With the cover off, the fitter reads the damper's angle from a pointer on the rear end of the output shaft. That pointer is yours.

Datum: shaft axis, and the fixed wall that bears the scale. Angles run from x towards y. The shaft is 9.98 mm, with a flat 3.5 mm from its axis; when the damper is closed the flat faces 270 degrees and the pointer must show 190 degrees, the scale's zero. Scale ticks begin at radius 13.5 mm, stand 10 degrees apart and end at 350 degrees. A retaining clip, 16 mm across, has its near face 3.5 mm from the wall. The shaft has 0.25 mm of end play each way.

It carries no load but must not rub on the wall or turn on the shaft. It is pushed on by hand, 30,000 times a year.

Reading to a 10 degree tick needs a fine tip close to the scale, and no looseness on the shaft. The tip is 1 mm wide and ends at radius 13 mm, 0.5 mm short of the ticks, so it doesn't hide them. The body is a 15 mm disc, about as large as the clip that holds it.

Disc and hand are 3 mm thick. With its rear face against the clip, it runs 0.5 mm clear of the wall, or 0.25 mm when the shaft's end play is taken up. Nothing stops the push at that depth, and the ribs would hold a pointer that was pushed on as far as the wall, so fitting ends with a pull: once the clip is in, the pointer is drawn back against it.

I mould it in white acetal, which is tough enough for crush ribs to deform under a push by hand. The D-shaped bore is 0.25 mm larger than the shaft, and three ribs, each 0.05 mm tight, take up the play. The flat in the bore fixes the angle, but alone it would let the pointer be fitted back to front, and show the scale's other end: 160 degrees with the damper closed. So the hand's rear face has a pip 2 mm across and 2 mm high, at radius 10.5 mm. It clears the clip by 1.5 mm. On a reversed pointer it meets the wall and holds the pointer's outer face 5 mm away, 1.5 mm beyond the clip's near face, which keeps the clip out of its groove. The gate is opposite the tip.

The part in CadQuery (millimetres):

```python
"""Pointer. z = 0 is its front face, 0.5 mm from the wall, and z runs away from the wall."""

import math

import cadquery as cq

DRAFT = 1
SHAFT_D = 9.98
FLAT = 3.5
DISC = 3
SLIP, CRUSH, CRUSH_D, CRUSH_X = 0.25, 0.05, 1.6, 2.5
SCALE_ZERO = 190
PIP_R, PIP_D, PIP_H = 10.5, 2, 2  # keeps the clip off a pointer fitted back to front


def ribbed_bore(body, length):
    """Cuts a bore for the shaft's flat in the body, with three crush ribs that leave no play."""
    radius = (SHAFT_D + SLIP) / 2
    flat = FLAT + SLIP / 2
    half = math.sqrt(radius**2 - flat**2)
    bore = (
        cq.Workplane("XY")
        .moveTo(half, -flat)
        .threePointArc((0, radius), (-half, -flat))
        .close()
        .extrude(length, taper=DRAFT / 2)
    )
    behind = CRUSH_D / 2 - CRUSH
    ribs = (
        cq.Workplane("XY")
        .pushPoints([(0, SHAFT_D / 2 + behind), (-CRUSH_X, -FLAT - behind), (CRUSH_X, -FLAT - behind)])
        .circle(CRUSH_D / 2)
        .extrude(length)
    )
    return body.cut(bore).union(ribs)


hand = (
    cq.Workplane("XY")
    .polyline([(0, -5), (13, -0.5), (13, 0.5), (0, 5)])
    .close()
    .extrude(DISC)
    .faces(">Z")
    .workplane()
    .pushPoints([(PIP_R, 0)])
    .circle(PIP_D / 2)
    .extrude(PIP_H)
    .rotate((0, 0, 0), (0, 0, 1), SCALE_ZERO)
)
pointer = cq.Workplane("XY").circle(7.5).extrude(DISC).union(hand)

result = ribbed_bore(pointer, DISC)
```
